Three cable trunks leave a robot's hollow turning axis through a fixed steel sleeve. Two of this part, side by side, close the mouth and hold the trunks, which are already in place and cannot be threaded through.

- Datum: the turning axis, at the top face of the turret
- Mouth in that face 108 mm across; the sleeve, 90 mm bore, ends 2 mm below the face and does not turn
- Trunks in a row through the axis: 20 mm at −26, 20 mm at 0 and 19 mm at +26
- M5 threads, 15 mm deep, at 34 mm to either side of the row and 58 mm along it, both ways
- A motor stands 80 mm from the axis on one side
- The turret swings 160 degrees each way; the trunks must neither slip, chafe nor touch the sleeve's rim
- 400 pieces a year

Since the trunks are there first, the joint has to run through their centres. Each piece has three half-round notches in its straight edge, of 19, 19 and 18 mm, each 1 mm smaller than its trunk. Turned over, the same piece serves the other side, because the notches keep their order along the row.

Acetal is smooth and softer than a cable clamp of steel, and 12 mm of it leaves each trunk 9 mm of seat between the rounded edges, long enough to hold it against twist, since the seat squeezes it. The shape is flat, so it is milled from plate and the two 5.5 mm screw holes are drilled in the same clamping. The piece is then turned over once, to round the notches' edges on the other face. A laser would leave a melted, tapered edge at this thickness, and hot acetal gives off formaldehyde.

A pair measures 152 mm each way, which covers the 108 mm mouth by 22 mm and clears the motor by 4. The outer corners are rounded to 60 mm. The outermost trunk reaches 36 mm from the axis, so it starts 9 mm inside the sleeve's bore.

The upright screws press the halves down, not together, so notches of the trunks' own sizes would close on them with no squeeze, and the trunks could turn and slip. That is why the notches are 1 mm smaller; if the screw holes give all their play, 0.25 mm a side, 0.5 mm of squeeze is left. The halves are held together while the screws are tightened. Sharp edges on the notches would chafe the twisting trunks, so they are rounded to 1.5 mm on both faces.

CAD program (build123d, mm):

```python
"""Sleeve cap."""

import math
from collections import namedtuple
from build123d import *

PITCH = {3: 0.5, 4: 0.7, 5: 0.8, 6: 1, 8: 1.25, 10: 1.5, 12: 1.75, 16: 2, 20: 2.5}
CLEAR = {3: 3.4, 4: 4.5, 5: 5.5, 6: 6.6, 8: 9, 10: 11, 12: 13.5, 16: 17.5, 20: 22}
SLEEVE_CAP_R, SLEEVE_CAP_T, SLEEVE_CAP_HOLES, SLEEVE_CAP_SCREWS = 76, 12, ((-26, 19), (0, 19), (26, 18)), [(x, y) for x in (34, -34) for y in (-58, 58)]  # the notches are 1 mm smaller than the trunks, to squeeze them
SLEEVE_CAP_ROUND = 1.5  # on the notches' edges, where the trunks bend and twist
CUT = Mode.SUBTRACT
Seat = namedtuple("Seat", "name d top floor rough at lead island", defaults=(0, (0, 0), 0, 0))
Pocket = namedtuple("Pocket", "name outline top floor rough", defaults=(None,))
Groove = namedtuple("Groove", "name d top floor rough")
Sheet = namedtuple("Sheet", "t outline holes flanges windows", defaults=((), ()))  # holes: (x, y, d), (x, y, w, h) or (x, y, w, h, corner radius); windows: outlines


def shifted(points, by):
    return [(x + by[0], y + by[1], *rest) for x, y, *rest in points]


def oblong(w, h, r=0, at=(0, 0)):
    return shifted([(-w / 2, -h / 2, r), (w / 2, -h / 2, r), (w / 2, h / 2, r), (-w / 2, h / 2, r)], at)


def outline(points):
    """A face through (x, y) or (x, y, corner radius)."""
    spots, corners = [Vector(*p[:2]) for p in points], []
    for k, p in enumerate(points):
        here, r = spots[k], p[2] if len(p) > 2 else 0
        back, on = (spots[k - 1] - here).normalized(), (spots[(k + 1) % len(spots)] - here).normalized()
        half = math.radians(back.get_angle(on)) / 2
        corners.append([here + back * (r / math.tan(half)), here + (back + on).normalized() * (r / math.sin(half) - r), here + on * (r / math.tan(half))] if r else [here])
    edges = []
    for this, following in zip(corners, corners[1:] + corners[:1]):
        edges += [Edge.make_three_point_arc(*this)] if len(this) > 1 else []
        edges += [Edge.make_line(this[-1], following[0])] if (this[-1] - following[0]).length > 1e-5 else []
    return Face(Wire(edges))


def spun(profile, at=((0, 0),)):
    solid = Solid.revolve(Plane.XZ * outline(profile), 360, Axis.Z)
    return [Pos(x, y) * solid for x, y in at]


def spin(profile, on=Plane.XY, mode=Mode.ADD, at=((0, 0),)):
    """Revolves (radius, height) about the plane's normal, once at each point."""
    add([on.location * solid for solid in spun(profile, at)], mode=mode)


def rod(d, z0, z1, on=Plane.XY, mode=Mode.ADD, at=((0, 0),)):
    spin([(0, z0), (d / 2, z0), (d / 2, z1), (0, z1)], on, mode, at)


def pad(points, z0, z1, on=Plane.XY, mode=Mode.ADD, draft=0):
    """Extrudes an outline from z0 to z1."""
    extrude(on.offset(z0) * outline(points), abs(z1 - z0), dir=on.z_dir * (z1 - z0), mode=mode) if not draft else taper(points, z0, z1, on, mode, draft)


def taper(points, z0, z1, on, mode, draft):
    """Lofts an outline to a smaller copy, whose sides lean in by the draft or more."""
    box, lean = outline(points).bounding_box(), 2 * abs(z1 - z0) * math.tan(math.radians(draft))
    (cx, cy, _), fx, fy = box.center(), 1 - lean / box.size.X, 1 - lean / box.size.Y
    small = [(cx + (x - cx) * fx, cy + (y - cy) * fy, *(r * min(fx, fy) for r in rest)) for x, y, *rest in points]
    loft([on.offset(z0) * outline(points), on.offset(z1) * outline(small)], ruled=True, mode=mode)


def tap_drill(holes):
    """Diameter and depth of the hole under a thread."""
    pitch = holes.pitch or PITCH[holes.d]
    return round(holes.d - pitch + 0.01, 1), holes.depth + 3 * pitch


def cutters(f):
    """What a feature takes away."""
    if isinstance(f, Pocket):
        return [Solid.extrude(Pos(0, 0, f.floor) * outline(f.outline), (0, 0, f.top - f.floor))]
    r = f.d / 2
    if isinstance(f, Seat):
        i = f.island / 2
        mouth = [(r, f.top - f.lead), (r + f.lead, f.top)] if f.lead and not i else [(r, f.top)]
        tip = [(i - f.lead, f.top), (i, f.top - f.lead)] if f.lead and i else [(i, f.top)]
        return spun([(i, f.floor), (r, f.floor), *mouth, *tip], [f.at])
    if isinstance(f, Groove):
        return spun([(0, f.floor), (r, f.floor), (r, f.top), (0, f.top)])
    if f.how == "tap":
        core, deep = tap_drill(f)
        return spun([(0, f.top), (r, f.top), (r, f.top - f.depth), (core / 2, f.top - f.depth), (core / 2, f.top - deep), (0, f.top - deep - 0.3 * core)], f.at)
    return spun([(0, f.top), (r, f.top), (r, f.top - f.depth), (0, f.top - f.depth - (0 if f.how == "flat" else 0.3 * f.d))], f.at)


def machine(setups):
    """Cuts the listed seats, pockets and holes."""
    for on, features in setups:
        add([on.location * cutter for f in features for cutter in cutters(f)], mode=CUT)


def pierce(holes, t, on=Plane.XY):
    for x, y, *size in holes:
        pad(oblong(*(*size, 2)[:3], (x, y)), -t, 2 * t, on, CUT) if len(size) > 1 else rod(size[0], -t, 2 * t, on, CUT, [(x, y)])


def bend_radius(t):
    return t if t < 5 else 1.5 * t if t <= 10 else math.ceil(2.25 * t)


def folded(sheet):
    """A plate on z = 0 with square flanges."""
    t, middle = sheet.t, bend_radius(sheet.t) + sheet.t / 2
    with BuildPart() as piece:
        pad(sheet.outline, 0, t)
        pierce(sheet.holes, t)
        for window in sheet.windows:
            pad(window, 0, t, mode=CUT)
        for flange in sheet.flanges:
            a, b = (Vector(*sheet.outline[k % len(sheet.outline)][:2]) for k in (flange.edge, flange.edge + 1))
            along, up = (b - a).normalized(), Vector(0, 0, flange.way)
            out, centre = along.cross(Vector(0, 0, 1)), a + Vector(0, 0, t / 2) + up * middle
            end = Face(Wire.make_polygon([a, b, b + Vector(0, 0, t), a + Vector(0, 0, t)]))
            add(Solid.revolve(end, 90, Axis(centre, out.cross(up))))
            wall = Plane(centre + (b - a) / 2 + out * (middle - flange.way * t / 2), x_dir=along, z_dir=along.cross(up))
            pad(oblong((b - a).length, flange.length, 0, (0, flange.length / 2)), 0, t, wall)
            pierce(flange.holes, t, wall)
    return piece.part


def holes(points, d):
    return [(x, y, d) for x, y in points]


SLEEVE_CAP = Sheet(SLEEVE_CAP_T, [(0, -SLEEVE_CAP_R), (SLEEVE_CAP_R, -SLEEVE_CAP_R, 60), (SLEEVE_CAP_R, SLEEVE_CAP_R, 60), (0, SLEEVE_CAP_R),
                                  *(p for y, d in SLEEVE_CAP_HOLES[::-1] for p in ((0, y + d / 2), (d / 2, y + d / 2, d / 2), (d / 2, y - d / 2, d / 2), (0, y - d / 2)))], holes(SLEEVE_CAP_SCREWS[:2], CLEAR[5]))
sheet = SLEEVE_CAP
cuts = ()

with BuildPart() as piece:
    add(folded(sheet))
    machine(cuts)
    rims = [edge for edge in piece.edges().filter_by(GeomType.CIRCLE) if any(math.isclose(2 * edge.radius, d, abs_tol=0.01) for _, d in SLEEVE_CAP_HOLES)]
    fillet(rims, SLEEVE_CAP_ROUND)  # on both faces

result = piece.part
```
